The hull needs a top frame that carries its removable covers and the arm's turret, sealed to IP65. It is welded to 5052 walls.

x forward, y left. Wall outer faces: y ±195. Their tops run level from x -440 to 285, then fall 30° for 214 mm. Bulkheads stand under x -160 and 20.

Cover screws, M5: x -362/-274/-185/-135/-70/-5, y ±183; x -430, y 0/±122; (-364,136); x -169/-151/11, y ±65. Nose covers, M5, measured up the slope: 12/92/172, y ±15/±183; 12/172, y ±102.

Turret plate, M6: six from x 38 at 44 pitch, y ±183; 650 N·m tilting. Its drive hangs through x 30–250, y -85 to 141.

A 35 mm mast passes (-402,158) and is welded in all round, a 9 mm cable bush (272,0). Batteries, 228 × 138, lift out at x -296, y -101 and 53. Twenty yearly.

One 6 mm sheet of 5052, laser-cut and folded once by 30 degrees, covers deck and nose, so no weld crosses the sealing face. It matches the walls it is welded to.

Three deck openings and two in the nose leave a 23 mm rim along each side for gasket and screws. The rear opening steps in round the mast, which passes through a 35.3 mm hole in solid sheet. The 20 and 18 mm bars between the deck openings lie over the bulkheads, and 18 mm round ears widen them where the inner cover screws sit. The turret's opening starts at x 28. At x 30, level with the rear end of the drive, nothing would be left there for errors of cutting and welding; x 28 gives the drive 2 mm, as the batteries have at their sides, and leaves an 18 mm bar. The gasket's designer is asked to move its edge back from x 30 to x 28 too.

The thickness lets the sheet be tapped directly. With the arm out sideways, 650 N·m across 366 mm is 1.78 kN a side, about 300 N on each of six M6 screws in 6 mm of thread. Forward or back is worse: the rows are only 220 mm long, and the four end screws take 650 N·m × 110 mm / 67,760 mm² = 1.06 kN each. Such a thread in 5052 strips at about 10 kN. The core holes, 4.2 mm for M5 and 5 mm for M6, are left out of the laser's work, and are drilled and tapped after the hull is welded, so distortion doesn't shift them.

The model, in build123d:

```python
"""Top frame."""

from functools import cache
from math import atan2, cos, degrees, radians, sin
from build123d import *

HULL_Y = 195
TAIL_X = -440
NOSE_X = 470
RIM_Z = 316
NOSE_Z = 209
NOSE_SLOPE = 30
SLOPE_LENGTH = (RIM_Z - NOSE_Z) / sin(radians(NOSE_SLOPE))
KNEE_X, KNEE_R = NOSE_X - SLOPE_LENGTH * cos(radians(NOSE_SLOPE)), 12
FRAME_T = 6
WINDOW_Y, RIM_SCREW_Y = 172, 183
DECK_WINDOWS = [(-420, -170), (-150, 10), (28, 258)]  # the last starts 2 behind the turret's drive
NOSE_WINDOW = (-160, -24, 26, WINDOW_Y)
SEAMS = (-160, 20)  # a bulkhead stands under each
SEAM_SCREWS = [(x, y) for x in (SEAMS[0] - 9, SEAMS[0] + 9, SEAMS[1] - 9) for y in (-65, 65)]
MAST_NOOK, WINDOW_NOOK = (-374, 134), (-354, 124)  # the mast stands in the fixed frame, and the battery cover goes round it
REAR_SCREWS = ([(x, s * RIM_SCREW_Y) for x in (-362, -274, -185) for s in (-1, 1)] + [(-430, y) for y in (-122, 0, 122)]
               + [(MAST_NOOK[0] + 10, WINDOW_NOOK[1] + 12)] + SEAM_SCREWS[:2])
MID_SCREWS = [(x, s * RIM_SCREW_Y) for x in (-135, -70, -5) for s in (-1, 1)] + SEAM_SCREWS[2:]
TURRET_SCREWS = [(38 + 44 * k, s * RIM_SCREW_Y) for k in range(6) for s in (-1, 1)]
NOSE_SCREWS = [(x, y) for x in (-12, -92, -172) for y in (15, RIM_SCREW_Y)] + [(x, 102) for x in (-12, -172)]
MAST_AT = (-402, 158)
LAMP_X = 272
MAST_TOP = 938
MAST_FOOT = 190
MAST = (35, 3, MAST_TOP - MAST_FOOT)
SIDES = (-1, 1)
CUT = Mode.SUBTRACT


def polar(r, angle, about=(0, 0)):
    return about[0] + r * cos(radians(angle)), about[1] + r * sin(radians(angle))


def level(z):
    """Sketch plane with points (x, y); its normal is +Z."""
    return Plane.XY.offset(z)


def flank(y):
    """Sketch plane with points (x, z); its normal is -Y."""
    return Plane.XZ.offset(-y)


def outline(points, plane=Plane.XY):
    """A polygon; a third number rounds that corner."""
    with BuildSketch() as sketch:
        with BuildLine():
            Polyline([p[:2] for p in points], close=True)
        make_face()
        for x, y, r in (p for p in points if len(p) > 2 and p[2]):
            fillet(sketch.vertices().sort_by_distance((x, y, 0))[0], r)
    face = sketch.face()
    return plane * (face if face.normal_at().Z > 0 else -face)


def oblong(x0, x1, y0, y1, r=0, plane=Plane.XY):
    return outline([(x0, y0, r), (x1, y0, r), (x1, y1, r), (x0, y1, r)], plane)


def boss(plane, points, d, depth, mode=Mode.ADD):
    """Round bosses that stand on the plane; a negative depth goes the other way."""
    with BuildSketch(plane) as sketch:
        with Locations(*points):
            Circle(d / 2)
    extrude(sketch.sketch, depth, dir=plane.z_dir, mode=mode)


def drill(plane, points, d, depth):
    """Holes from the plane, against its normal; a negative depth goes with it."""
    boss(plane, points, d, -depth, CUT)


def block(x0, x1, y0, y1, z0, z1, r=0, mode=Mode.ADD):
    extrude(oblong(x0, x1, y0, y1, r, level(z0)), z1 - z0, mode=mode)


def folded(points, t, radius, plane):
    """Section of a bent sheet: points run along its inside face, with the metal on their right."""
    ways = [degrees(atan2(b[1] - a[1], b[0] - a[0])) for a, b in zip(points, points[1:])]
    inside, outside = [], []
    for k, p in enumerate(points):
        before, after = ways[max(k - 1, 0)], ways[min(k, len(ways) - 1)]
        turn = (after - before) % 360
        inside.append((*p, radius if turn else 0))
        outside.append((*polar(t / cos(radians(turn / 2)), before + turn / 2 - 90, p), radius + t if turn else 0))
    return outline(inside + outside[::-1], plane)


SLOPE = Plane(Location((NOSE_X, 0, NOSE_Z), (0, NOSE_SLOPE, 0)))
FRAME_FOLD = [(NOSE_X, NOSE_Z), (KNEE_X, RIM_Z), (TAIL_X, RIM_Z)], FRAME_T, KNEE_R
BOTH_NOSE_SCREWS = [(x, s * y) for s in SIDES for x, y in NOSE_SCREWS]


def round_the_mast(x0, x1, y, nook, r, plane=Plane.XY):
    """An oblong without its rear left corner."""
    return outline([(x0, -y, r), (x1, -y, r), (x1, y, r), (nook[0], y, r), (*nook, r), (x0, nook[1], r)], plane)


def deck_windows(z, t):
    extrude(round_the_mast(*DECK_WINDOWS[0], WINDOW_Y, WINDOW_NOOK, 8, level(z)), t, mode=CUT)
    for x0, x1 in DECK_WINDOWS[1:]:
        block(x0, x1, -WINDOW_Y, WINDOW_Y, z, z + t, 8, CUT)
    boss(level(z), SEAM_SCREWS, 18, t)


@cache
def make_top_frame():
    with BuildPart() as part:
        extrude(folded(*FRAME_FOLD, flank(0)), HULL_Y, both=True)
        deck_windows(RIM_Z, FRAME_T)
        drill(level(RIM_Z), [MAST_AT], MAST[0] + 0.3, -FRAME_T)
        x0, x1, y0, y1 = NOSE_WINDOW
        for s in SIDES:
            extrude(oblong(x0, x1, s * y0, s * y1, 8, SLOPE), FRAME_T, mode=CUT)
        drill(level(RIM_Z), REAR_SCREWS + MID_SCREWS, 5, -FRAME_T)
        drill(level(RIM_Z), TURRET_SCREWS, 6, -FRAME_T)
        drill(level(RIM_Z), [(LAMP_X, 0)], 11, -FRAME_T)
        drill(SLOPE, BOTH_NOSE_SCREWS, 5, -FRAME_T)
    return part.part


result = make_top_frame()
```
